Two motors on a welding robot's shoulder need shelter from spatter and knocks, under something a fitter can take off quickly. Coordinates run forward, left and up from the robot's foot on its turning axis. One motor, 130 mm square, lies along the left-right direction about (150, 525 up), from 8 to 233 mm left. The other, also 130 mm square but turned by 30°, stands at 57 mm behind and 100 mm left, from 362 to 587 mm up. The body offers M6 threads facing forward at (238, 80, 530) and (204, 116, 440), and one facing left at (−88, 188, 342). The body's rim, which the cover meets, runs from 42 to 257 mm forward; it lies 55 mm left above 520 up, and slopes to 122 mm left at 364 up. The wire spool's stand is screwed to the body as well, and its post, 50 mm square, starts 285 mm left, about 10 mm behind the axis. The top should offer two M5 threads for a cable clip. It carries nothing but itself. 800 a year.

I join two hoods in one shell: a lower one over the lying motor and a taller one over the standing motor. The room inside ends about 20 mm beyond the first motor and 45 mm above the second, which leaves room for plugs and leads. The shell is trimmed to the line of the body's rim only where the body stands. Kept to that line further back, it would leave the standing motor bare on its right: at the bottom, the shell's edge would lie 20 mm beyond the motor's centre. So behind 20 mm forward, the taller hood's back and roof run on to 10 mm left, just past the motor's furthest corner, and the back leans out to stay about 5 mm clear of the motor's power socket.

A wall on the open right side would strike the motor as the cover comes off. A flap of silicone-coated glass cloth, 180 x 290 mm, hangs there instead, slit from its hem up for the leads, and held on the roof by three 4 mm rivets through a steel strip. The cloth stops spatter but no knock, so I ask the body's designer for a hoop of 12 mm steel bar, 5 mm right of the axis, with its feet 60 and 120 mm behind it and its top 600 mm up. That leaves no gap much over 90 mm beside the motor. Until the hoop stands there, this side is open to knocks.

A356 sand-cast with 4.5 mm walls resists hot spatter that would mark plastic, and 800 a year doesn't pay for a die. The hoods taper toward their closed side, about 1° on the front one, so the pattern draws. Inside, the two front pads and the two on top stand across the draw, so a sand core forms the room, and its box has loose pieces for them.

Three M6 screws hold it, each on its own cast pad, and the holes are located from those pads because the rest stays as cast. The front of the shell slopes, so the screw seats are sunk into it as flat counterbores of 11.5 mm. Two spot-faced pads on top give the M5 threads enough metal.

With the flap folded up over the roof, the cover comes off to the left and clears the lying motor after 177 mm. The spool stand's post, 285 mm left, leaves it only 33 mm, and the stand, about 22 kg with a full spool, has to come off first. So I ask the stand's designer to move it 150 mm further left, on a longer and stiffer foot. That leaves 183 mm, and the cover then comes off after its three screws, with the stand in place. Until the stand has moved, the cover can't be taken off quickly.

CAD program (build123d, mm):

```python
"""Shoulder cover."""

import math
from functools import cache
from build123d import *

SIDES = {"+x": (1, 0, 0), "-x": (-1, 0, 0), "+y": (0, 1, 0), "-y": (0, -1, 0), "+z": (0, 0, 1), "-z": (0, 0, -1)}


def point(axis, level, u, v):
    """The point at that level along an axis; u and v are the two other coordinates, in the order x, y, z."""
    return Vector({"x": (level, u, v), "y": (u, level, v), "z": (u, v, level)}[axis[-1]])


def polar(radius, angle, centre=(0, 0)):
    return centre[0] + radius * math.cos(math.radians(angle)), centre[1] + radius * math.sin(math.radians(angle))


def bearing_of(a, b):
    """The angle at which b lies, seen from a."""
    return math.degrees(math.atan2(b[1] - a[1], b[0] - a[0]))


def place(side, level, spot=(0, 0), angle=0):
    """A place on a face that looks to that side: its z stands out of the face, and its x lies at the angle."""
    return Plane(point(side, level, *spot), x_dir=point(side, 0, *polar(1, angle)), z_dir=SIDES[side]).location


def on(side, level, spots):
    return [place(side, level, spot) for spot in spots]


def box(u0, u1, v0, v1, r=0):
    """Corners (u, v, radius) of a rectangle."""
    return [(u0, v0, r), (u1, v0, r), (u1, v1, r), (u0, v1, r)]


CLEARANCE = {3: 3.4, 4: 4.5, 5: 5.5, 6: 6.6, 8: 9, 10: 11, 12: 13.5, 16: 18}
COUNTERBORE = {3: 6.5, 4: 8.2, 5: 9.5, 6: 11.5, 8: 15, 10: 17.5, 12: 19.5, 16: 26}
SEAT_STOCK = 2  # machining stock under the screw heads
SHOULDER_RIM = 55
SEAM = [(SHOULDER_RIM, 700), (SHOULDER_RIM, 520), (122, 364), (122, 300)]  # between body and cover, as (y, z)
COVER_LUGS = [(238, 80, 530), (204, 116, 440)]  # face x, y, z
COVER_FRONT_SCREWS = [place("+x", x + 9, (y, z)) for x, y, z in COVER_LUGS]
TABLE_SIDE = 188
COVER_SIDE_SCREWS = on("+y", TABLE_SIDE + 7, [(-88, 342)])
COVER_WALL = 4.5
FRONT_HOOD = [(45, 366, 12), (190, 366, 25), (257, 478, 25), (257, 607, 27), (45, 607, 27)]
FRONT_HOOD_ROWS = [(40, 0), (228, 3.5), (258, 34)]  # y, inset
REAR_HOOD_ROWS = [(10, -158, 93.3, 638.7), (178, -151, 89, 635), (222, -96, 86, 633), (252, -14, 80, 570)]  # y, x from, x to, top
COVER_TOP_SCREWS = [place("+z", top - SEAT_STOCK, (x, 66)) for x, top in ((12, 637.6), (155, 606.7))]  # close the threads for a cable clip
COVER_PAD_T = 6  # under their spot faces
RUN_ON_X = 20  # behind this the body has no rim, and the taller hood runs on past the standing motor
FLAP_RIVETS = on("+z", 640, [(x, 18) for x in (-120, -54, 12)])  # hold a glass cloth flap over the open side


def outline(axis, level, runs):
    """A face from (start, middle, end) arcs, or single corners, joined by straight lines."""
    runs = [[point(axis, level, *p) for p in run] for run in runs]
    edges = []
    for run, after in zip(runs, runs[1:] + runs[:1]):
        if len(run) == 3:
            edges.append(Edge.make_three_point_arc(*run))
        edges.append(Edge.make_line(run[-1], after[0]))
    return Face(Wire(edges))


def section(axis, level, corners, inset=0):
    """A face across an axis through corners (u, v, radius), counter-clockwise, drawn in by inset."""
    runs = []
    for before, corner, after in zip(corners[-1:] + corners[:-1], corners, corners[1:] + corners[:1]):
        way_in = bearing_of(before, corner)
        turn = (bearing_of(corner, after) - way_in + 180) % 360 - 180
        half, hand = math.radians(turn / 2), math.copysign(1, turn)
        tip = polar(inset / math.cos(half), way_in + turn / 2 + 90, corner)
        if len(corner) == 2 or not corner[2]:
            runs.append([tip])
            continue
        r = max(corner[2] - hand * inset, corner[2] / 2)
        centre = polar(r / math.cos(half), way_in + turn / 2 + 90 * hand, tip)
        runs.append([polar(r, way_in - 90 * hand + turn * k, centre) for k in (0, 0.5, 1)])
    return outline(axis, level, runs)


def prism(axis, start, end, corners, mode=Mode.ADD):
    extrude(section(axis, start, corners), end - start, dir=SIDES["+" + axis], mode=mode)


def tapered(axis, corners, rows, mode=Mode.ADD):
    """A drafted body: the outline at each (level, inset) of the rows."""
    loft([section(axis, level, corners, inset) for level, inset in rows], ruled=True, mode=mode)


def bore(places, d, depth, start=0, mode=Mode.SUBTRACT):
    """A flat-bottomed round cut at each place, from start to depth below it."""
    with Locations(*[at * Pos(0, 0, -start) for at in places]):
        Cylinder(d / 2, depth - start, align=(Align.CENTER, Align.CENTER, Align.MAX), mode=mode)


def screw_holes(places, size, grip, sunk=0):
    """Clearance holes under the screws' heads, with a counterbore that reaches sunk above them."""
    bore(places, CLEARANCE[size], grip)
    if sunk:
        bore(places, COUNTERBORE[size], 0, -sunk)


def edges_at(part, axis, level):
    """The edges that lie wholly at one level."""
    k = "xyz".index(axis)
    return [e for e in part.edges() if all(abs(tuple(e @ t)[k] - level) < 0.01 for t in (0, 0.4, 1))]


@cache
def front_hood(wall):
    """The part of the shoulder cover over the lying motor; with a wall, the room inside it."""
    with BuildPart() as part:
        (y0, inset0), (y1, inset1), (y2, inset2) = FRONT_HOOD_ROWS
        tapered("y", FRONT_HOOD, [(y0 - wall, inset0 + wall), (y1 - wall / 2, inset1 + wall), (y2 - wall, inset2 + wall / 2)])
        fillet(edges_at(part, "y", y1 - wall / 2) + edges_at(part, "y", y2 - wall), 10 - wall)
    return part.part


@cache
def rear_hood(wall):
    """The taller part over the standing motor; its room is open below."""
    with BuildPart() as part:
        backs = (wall, wall / 3, wall * 2 / 3, wall)
        rows = [(y - back, [(x0 + wall, 372 - 6 * wall, 0), (x1 - wall, 372 - 6 * wall, 0), (x1 - wall, top - wall, 24 - wall), (x0 + wall, top - wall, 24 - wall)]) for (y, x0, x1, top), back in zip(REAR_HOOD_ROWS, backs)]
        loft([section("y", *row) for row in rows], ruled=True)
    return part.part


@cache
def shoulder_cover_casting():
    with BuildPart() as part:
        add([front_hood(0), rear_hood(0)])
        add([front_hood(COVER_WALL), rear_hood(COVER_WALL)], mode=Mode.SUBTRACT)
        for (x, y, z), lean in zip(COVER_LUGS, (0, 6)):
            prism("y", y - 11, y + 11, [(x, z - 10), (x + 16 + lean, z - 10), (x + 16 + lean * 2.8, z + 10), (x, z + 10)])
        for at in COVER_TOP_SCREWS:
            x, y, z = at.position
            tapered("z", box(x - 9, x + 9, SHOULDER_RIM - 9, y + 9, 6), [(z - COVER_PAD_T, 2), (z - 1, 0)])
        prism("x", RUN_ON_X, 300, [(0, 700), (0, 300), *[(y + 1.5, z, 40 if z == 520 else 0) for y, z in SEAM[::-1]]], Mode.SUBTRACT)
        foot = COVER_SIDE_SCREWS[0].position.Y + SEAT_STOCK
        prism("x", -100, -76, [(TABLE_SIDE, 330), (foot, 330), (foot, 364), (222, 374), (222, 382), (TABLE_SIDE, 382)])  # foot
    return part.part


@cache
def make_shoulder_cover():
    """It sits on three cast pads, from which its holes are located."""
    with BuildPart() as part:
        add(shoulder_cover_casting())
        screw_holes(COVER_FRONT_SCREWS, 6, 10, 30)
        screw_holes(COVER_SIDE_SCREWS, 6, 8, SEAT_STOCK + 1)
        bore(COVER_TOP_SCREWS, COUNTERBORE[5], 0, -SEAT_STOCK - 1)  # spot faces
        bore(COVER_TOP_SCREWS, 5, 8)
        bore(FLAP_RIVETS, 4.1, 10)
    return part.part


result = make_shoulder_cover()
```
